Top half of a handheld fibre splicer's housing, 3,000 a year. Datum: ground centre, y back, z up, mm.
- Lower half: stepped seam, z 32 (front) to 52 (rear); outline 116 x 205 at z 44, waisted to 111 from y -47 to 0. A lip, the inner half of its wall, stands 2 above the seam from y -60 to 44. 2.9 mm screws rise from posts at (±46, -90.5, 56) and (±46, 90.5, 68).
- Window 81 x 93 x 2: front edge at y -98, z 70.7, rising 7.5° rearward. Under it, centred 13.4 up the slope, keys 75.6 x 22 x 5.2; at 61, 1.8 deeper, a display 76.9 x 63.9 x 3.2.
- Deck, z 83.5: flush insert 93.4 x 41.4 at y 40; its frame hangs by screws at (±43, 14 and 66), z 74.5. Heater 100 x 22 at y 83, screws (±39, 85).
- Cover: 3 mm hinge pin, y 0.5, z 88.
- Fibres leave sideways at y 40, z 92.5, through foam.
- USB-A: right wall, y -34.5, z 45.5.
- Battery 73 x 28 enters at the front, centre z 20.3. Its catch, 10 wide, passes the front wall at z 37.2 to 38.9 and lifts 3.1 there; ears 15 wide bear on the wall's inside.

Must survive 0.75 m drops.

The shell carries the screen, keys, cover and heater and must take a drop, so I choose flame-retardant PC-ABS, injection moulded, with 2.4 mm walls and 1.2° of draft.

The mould opens vertically, but the panel leans 7.5°. Pocket walls square to the panel would lock at one end, so the window's recess has 9° of draft, which leaves 1.5° at the worst wall. The window rests on a 1.8 mm ledge. The display comes up from below into a rim, beside two small screw bosses.

Bosses of 6.2 mm with cored 2.35 mm holes reach down to the lower half's posts and to the hanging frame. Two hinge knuckles of 4 mm radius stand at x 7 to 20.5 on each side, leaving the middle and ends to the cover.

At each side a ridge rises to 0.5 mm below the fibre, with a pocket for the foam. The USB opening, pin hole and thumb recess need side cores; the recess is deepest at its top, so it would lock the mould by 1.3 mm. The front openings for the battery and its catch run out at the seam and need none.

The part in CadQuery (millimetres):

```python
"""Upper shell."""

import math
import cadquery as cq

WALL, DRAFT, PLAY = 2.4, 1.2, 0.2
HALF_W, HALF_L, CORNER_R = 58, 102.5, 12
WAIST = [(HALF_W, -62), (55.5, -47), (55.5, 0), (HALF_W, 58)]
PLAN_Z = 44
DECK_Z = 83.5
EDGE_R = 3
SEAM = [(-120, 32), (-96, 32), (-70, 47), (-62, 47), (-47.5, 41), (-46, 34), (-20, 34), (-17.5, 42), (0, 45), (20, 43.5), (40, 45.5), (62, 52), (120, 52)]
LIP_H, LIP_SPAN = 2, (-60, 44)
POSTS = [(sx * (HALF_W - CORNER_R), sy * (HALF_L - CORNER_R), z) for sy, z in ((-1, 56), (1, 68)) for sx in (1, -1)]
BOSS_D, PILOT_D, CLEAR_D = 6.2, 2.35, 3.2  # for 2.9 mm tapping screws
SMALL_BOSS_D = 4.8
SMALL_PILOT_D = 1.8
SCOOP_X, SCOOP_ANGLE = 45.5, 52
SCOOP = [(8, 10), (25, 0), (66, 0), (112, 10)]  # up the panel, out of the shoulder
DIMPLES, DIMPLE_L, DIMPLE_R, DIMPLE_DEPTH, DIMPLE_SKEW = (45.5, 57.5), 15.5, 4, 1, 30
THUMB = [(23, 46.5), (12.5, 61)]
USB_Y, USB_Z, USB_W, USB_H, TETHER_Y, TETHER_D = -34.5, 45.5, 16.4, 8.6, -23.3, 2.4  # for a USB-A plug
WELL_W, WELL_L, WELL_R = 95, 42.6, 6
SLOPE = 7.5
PANEL = cq.Plane((0, -98, 70.7), (1, 0, 0), (0, -math.sin(math.radians(SLOPE)), math.cos(math.radians(SLOPE))))
PANEL_W, PANEL_L, PANE = 81, 93, 2
TRAY_DEPTH, TRAY_DRAFT, TRAY_FLOOR = 5.2, 9, 1.8
TRAY_W, KEYS_L, KEYS_AT = 75.6, 22, 13.4
DISPLAY, DISPLAY_AT, VIEW = (76.9, 63.9, 3.2), 61, (71, 54)  # a 3.5 in display lies under the window's ledge
DISPLAY_BACK = cq.Plane(PANEL.toWorldCoords((0, 0, -PANE - TRAY_FLOOR - DISPLAY[2])), PANEL.xDir, PANEL.zDir)
BAR_X = 42.5
HINGE_Y = 0.5
HINGE_Z = 88
KNUCKLE_R = 4
PIN_D = 3
KNUCKLES = (7, 20.5, 31)  # where cover and shell take turns along the pin
FIBRE_Y, FIBRE_Z = 40, 92.5
RIDGE, RIDGE_X = [(10.5, DECK_Z - 1), (4.5, FIBRE_Z - 0.5)], 51.4
SEAL, SEAL_SEAT = (5.5, 3, 3, 0.5), 2.7  # two foam lips press on each other, and close round a fibre or a 3 mm cord
BASE_TOP = -18
BASE_SCREWS = [(sx * 43, sy * 26) for sx in (1, -1) for sy in (1, -1)]
LAMP_SLOT = (-14, 13)
HEATER_Y = 83
HEATER_SCREWS = [(39, 2), (-39, 2)]
PACK_W, PACK_H, PACK_L, PACK_Z, PACK_WALL, PACK_DRAFT = 73, 28, 102, 20.3, 2, 0.5
PACK_CORNERS = (7, 2)
BEZEL = 4
BAY_PLAY = 0.4
BAY_END = PACK_L + 2 - HALF_L
BAY_TOP = PACK_Z + PACK_H / 2 + BAY_PLAY + PACK_WALL
CATCH_W = 10
CATCH_T = 1.7
CATCH_Z = BAY_TOP + 0.5
CATCH_ROOM = 3.15
SIDES = (1, -1)


def tan(degrees):
    return math.tan(math.radians(degrees))


def both_sides(half):
    """The corners of an outline that is symmetric about its second axis."""
    return [*half, *((-u, v) for u, v in reversed(half))]


def prism(plane, corners, reach=130, inset=0.0, radius=0.0):
    """A polygon drawn out to both sides of its plane."""
    outline = cq.Workplane(plane).workplane(offset=-reach).polyline(corners).close()
    if inset:
        outline = outline.offset2D(-inset, "intersection")
    body = outline.extrude(2 * reach)
    if radius:
        body = body.edges(cq.selectors.ParallelDirSelector(body.plane.zDir)).fillet(radius - inset)
    return body


def block(x, y, z, width, length, height, draft=1.0, radius=0.0, plane="XY"):
    """A drafted block that rises from its foot at z, or hangs from it."""
    outline = cq.Sketch().rect(width, length)
    if radius:
        outline = outline.vertices().fillet(radius).reset()
    return cq.Workplane(plane).transformed(offset=(x, y, z)).placeSketch(outline).extrude(height, taper=draft)


def peg(d, height, draft=1.0):
    """A drafted post or cored hole, d across at its tip, which is the origin; its root lies at z = height."""
    root = d / 2 + abs(height) * tan(draft)
    return cq.Workplane(obj=cq.Solid.makeCone(d / 2, root, abs(height), cq.Vector(0, 0, 0), cq.Vector(0, 0, height)))


def pilot(d, depth):
    """A cored hole for a tapping screw, from its mouth at the origin to z = depth."""
    return peg(d - abs(depth) * tan(0.7), -depth, 0.7).translate((0, 0, depth))


def spindle(half_length, radius):
    return (
        cq.Workplane("XY")
        .ellipseArc(half_length, radius, 0, 180, startAtCurrent=False)
        .close()
        .revolve(360, (0, 0, 0), (1, 0, 0))
    )


def creases(body, above):
    """The edges above a height at which two faces meet at an angle."""
    shape = body.val()
    found = []
    for edge in shape.Edges():
        middle = edge.positionAt(0.5)
        if middle.z > above:
            n = [face.normalAt(middle) for face in edge.ancestors(shape, "Face").Faces()]
            if math.degrees(n[0].getAngle(n[-1])) > 3:
                found.append(edge)
    return found


def plan(z, inset):
    corners = both_sides([(HALF_W, -HALF_L), *WAIST, (HALF_W, HALF_L)])
    face = cq.Face.makeFromWires(cq.Wire.makePolygon([cq.Vector(x, y, z) for x, y in corners], close=True))
    face = face.fillet2D(20, [v for v in face.Vertices() if abs(v.Y) < HALF_L - 1])
    face = face.fillet2D(CORNER_R, [v for v in face.Vertices() if abs(v.Y) > HALF_L - 1])
    return cq.Workplane("XY", origin=(0, 0, z)).newObject(face.outerWire().offset2D(-inset)).toPending()


def under_seam(rise=0.0):
    return prism("YZ", [(-120, -40), (120, -40), *((y, z + rise) for y, z in reversed(SEAM))])


def lip_zone(grow):
    span = cq.Workplane("XY", origin=(0, sum(LIP_SPAN) / 2, 0)).box(200, LIP_SPAN[1] - LIP_SPAN[0] + 2 * grow, 200)
    return under_seam(LIP_H + grow).intersect(span)


def shoulder():
    """Lies in the right shoulder's facet: x up the panel, z out of the housing."""
    out = PANEL.xDir * math.sin(math.radians(SCOOP_ANGLE)) + PANEL.zDir * math.cos(math.radians(SCOOP_ANGLE))
    return cq.Plane(PANEL.toWorldCoords((SCOOP_X, 0, 0)), PANEL.yDir, out)


def upper_walls(inset=0.0):
    low = 28
    return plan(low, inset - (PLAN_Z - low) * tan(DRAFT)).extrude(DECK_Z, taper=DRAFT)


def upper_hull(inset=0.0):
    facet = shoulder()
    knee = PANEL.origin.y + (DECK_Z - PANEL.origin.z) / tan(SLOPE)
    scoop = prism(cq.Plane(facet.origin, facet.xDir, facet.yDir * -1), [*SCOOP, (SCOOP[-1][0], 40), (SCOOP[0][0], 40)], 30, -inset, 8)
    profile = [(-130, 0), (130, 0), (130, DECK_Z), (knee, DECK_Z), (-130, DECK_Z - (knee + 130) * tan(SLOPE))]
    hull = upper_walls(inset).intersect(prism("YZ", profile, 70, inset, 20))
    if not inset:
        hull = hull.newObject(creases(hull, PLAN_Z)).fillet(EDGE_R)
    hull = hull.cut(scoop).cut(scoop.mirror("YZ"))
    if not inset:
        hull = hull.newObject(creases(hull, PLAN_Z)).fillet(EDGE_R - 0.5)
    return hull


def pack_body(front, back, grow, draft=PACK_DRAFT):
    """The battery's tapering outline between two depths behind its face."""
    grow -= (front - BEZEL) * tan(draft)
    low, high = (max(radius + grow, 1.2) for radius in PACK_CORNERS)
    outline = (
        cq.Sketch()
        .rect(PACK_W + 2 * grow, PACK_H + 2 * grow)
        .vertices("<Y")
        .fillet(low)
        .reset()
        .vertices(">Y")
        .fillet(high)
        .reset()
    )
    return cq.Workplane("XZ", origin=(0, front, 0)).placeSketch(outline).extrude(front - back, taper=draft)


def bay(lead=10):
    return pack_body(-lead, BAY_END + HALF_L, BAY_PLAY).translate((0, -HALF_L, PACK_Z))


def tray(at, width, length, depth, grow=0.0):
    """A pocket under the window, or with grow the walls round it; its rear wall leans enough to leave the mould."""
    steep, shallow = (2 * (depth * tan(draft) + PLAY + grow) for draft in (TRAY_DRAFT, 1))
    leaning = block(0, at, -PANE, width + 5 + steep, length + steep, -depth - grow, TRAY_DRAFT, plane=PANEL)
    upright = block(0, at + 2, -PANE, width + shallow, length + 4 + shallow, -depth - grow, plane=PANEL)
    return leaning.intersect(upright)


def key_tray(grow=0.0):
    return tray(KEYS_AT, TRAY_W, KEYS_L, TRAY_DEPTH, grow)


def window_ledge():
    return block(0, PANEL_L / 2, -PANE, PANEL_W + 5.4, PANEL_L + 5.4, -TRAY_FLOOR, TRAY_DRAFT, 2, plane=PANEL)


def display_seat():
    """The rim round the display, and two bosses for its bar."""
    width, length, depth = DISPLAY
    seat = block(0, DISPLAY_AT - 0.7, -PANE - TRAY_FLOOR, width + 5, length + 6.4, -depth, TRAY_DRAFT, plane=PANEL)
    play = 2 * (PLAY + depth * tan(TRAY_DRAFT))
    above = cq.Workplane(DISPLAY_BACK).rect(300, 400).extrude(30)
    for place in bar_places():
        seat = seat.union(peg(SMALL_BOSS_D, 6.5).translate(place).intersect(above))
    return seat.cut(block(0, DISPLAY_AT, 0, width + play, length + play, depth, TRAY_DRAFT, plane=DISPLAY_BACK))


def bar_places():
    """Where the bosses' pegs and pilot holes start, 1 mm below the display's back; the bosses are then cut flush with it."""
    return [DISPLAY_BACK.toWorldCoords((s * BAR_X, DISPLAY_AT, 0)) + cq.Vector(0, 0, -1) for s in SIDES]


def thumb_recess():
    """Deepest at its top, it runs out down the front wall."""
    (_, low), (_, high) = THUMB
    floor = cq.Plane((0, -HALF_L, low), (1, 0, 0), (0, -1, 1.7 / (high - low)))
    return (
        cq.Workplane(floor)
        .workplane(offset=2.2)
        .polyline(both_sides([(u, z - low) for u, z in THUMB]))
        .close()
        .offset2D(2.2 * tan(35), "intersection")
        .extrude(-2.2, taper=35)
    )


def usb_holes(reach):
    x = WAIST[1][0] - WALL - 0.4
    plug = cq.Workplane("YZ", origin=(x, USB_Y, USB_Z)).rect(USB_W, USB_H).extrude(reach).edges("|X").fillet(1)
    tether = cq.Workplane("YZ", origin=(x, TETHER_Y, USB_Z)).circle(TETHER_D / 2).extrude(reach)
    return plug.union(tether)


def pin_bore(length, d=PIN_D + PLAY):
    return cq.Workplane(cq.Plane((-length / 2, HINGE_Y, HINGE_Z), (0, 0, -1), (1, 0, 0))).circle(d / 2).extrude(length)


def ridge_outline():
    return [(FIBRE_Y + y, z) for y, z in both_sides(RIDGE)]


inner, outer, end = KNUCKLES
shell = (
    upper_hull()
    .union(block(0, HINGE_Y - 2, DECK_Z - 1.2, 2 * end, 8, 2.4, 20))
    .cut(pin_bore(2 * end + 10, 2 * (KNUCKLE_R + PLAY)))
)
for s in SIDES:
    seat = prism("YZ", [(HINGE_Y + u, z) for u, z in both_sides([(KNUCKLE_R + 0.1, DECK_Z - 1), (KNUCKLE_R, HINGE_Z)])], end)
    knuckle = seat.union(pin_bore(2 * end, 2 * KNUCKLE_R)).intersect(
        block(s * (inner + outer) / 2, HINGE_Y, DECK_Z - 1, outer - inner + 0.1, 20, 12, 0.6)
    )
    ridge = prism("YZ", ridge_outline(), 60).intersect(block(s * RIDGE_X, FIBRE_Y, DECK_Z - 1, 2.8, 30, 12, 1.5))
    shell = shell.union(knuckle).union(ridge)
    shell = shell.cut(block(s * RIDGE_X, FIBRE_Y, FIBRE_Z, 6, SEAL[0] + 0.4, -SEAL_SEAT, 3))
shell = shell.cut(upper_hull(WALL)).cut(under_seam()).cut(upper_walls(WALL / 2 - 0.1).intersect(lip_zone(PLAY)))
shell = shell.union(window_ledge()).union(key_tray(TRAY_FLOOR)).union(display_seat())
shell = shell.cut(key_tray()).cut(tray(DISPLAY_AT, *VIEW, TRAY_FLOOR))
for place in bar_places():
    shell = shell.cut(pilot(SMALL_PILOT_D, 5.9).translate(place))
shell = shell.cut(block(0, PANEL_L / 2, 0.2, PANEL_W + 1.3, PANEL_L + 1.3, -PANE - 0.2, TRAY_DRAFT, 2, plane=PANEL))
cable = PANEL.toWorldCoords((0, KEYS_AT, -PANE - TRAY_DEPTH))
shell = shell.cut(cq.Workplane("XY").box(22, 11, 8).translate(cable))  # for the keys' cable
for w in DIMPLES:
    place = cq.Location(shoulder()) * cq.Location((w, -7.5, DIMPLE_R - DIMPLE_DEPTH), (0, 0, 1), -DIMPLE_SKEW)
    dimple = cq.Workplane(obj=spindle(DIMPLE_L, DIMPLE_R).val().moved(place))
    shell = shell.cut(dimple).cut(dimple.mirror("YZ"))
shell = shell.cut(thumb_recess()).cut(usb_holes(5)).cut(bay()).cut(pin_bore(2 * end))
# the battery's catch lifts in this notch
shell = shell.cut(
    cq.Workplane("XY", origin=(0, -HALF_L, CATCH_Z + CATCH_T + CATCH_ROOM - 12)).box(CATCH_W + 1, 8, 12, centered=(True, True, False))
)
deck = cq.Workplane("XY", origin=(0, 0, DECK_Z))
shell = (
    shell.cut(deck.center(0, FIBRE_Y).rect(WELL_W, WELL_L).extrude(-WALL).edges("|Z").fillet(WELL_R))
    .cut(cq.Workplane("XY", origin=(*LAMP_SLOT, DECK_Z)).slot2D(7, 3).extrude(-WALL))  # for the lamps' leads
    .cut(cq.Workplane("XY", origin=(0, HEATER_Y, DECK_Z)).slot2D(14, 6).extrude(-WALL))  # for the heater's leads
    .cut(cq.Workplane("XY", origin=(0, HEATER_Y, DECK_Z)).pushPoints(HEATER_SCREWS).circle(CLEAR_D / 2).extrude(-WALL))
)
for place, height in [*((p, 14.5) for p in POSTS), *(((x, FIBRE_Y + y, FIBRE_Z + BASE_TOP), 7.5) for x, y in BASE_SCREWS)]:
    shell = shell.union(peg(BOSS_D, height).translate(place))
    shell = shell.cut(pilot(PILOT_D, height - 0.5).translate(place))

result = shell
```
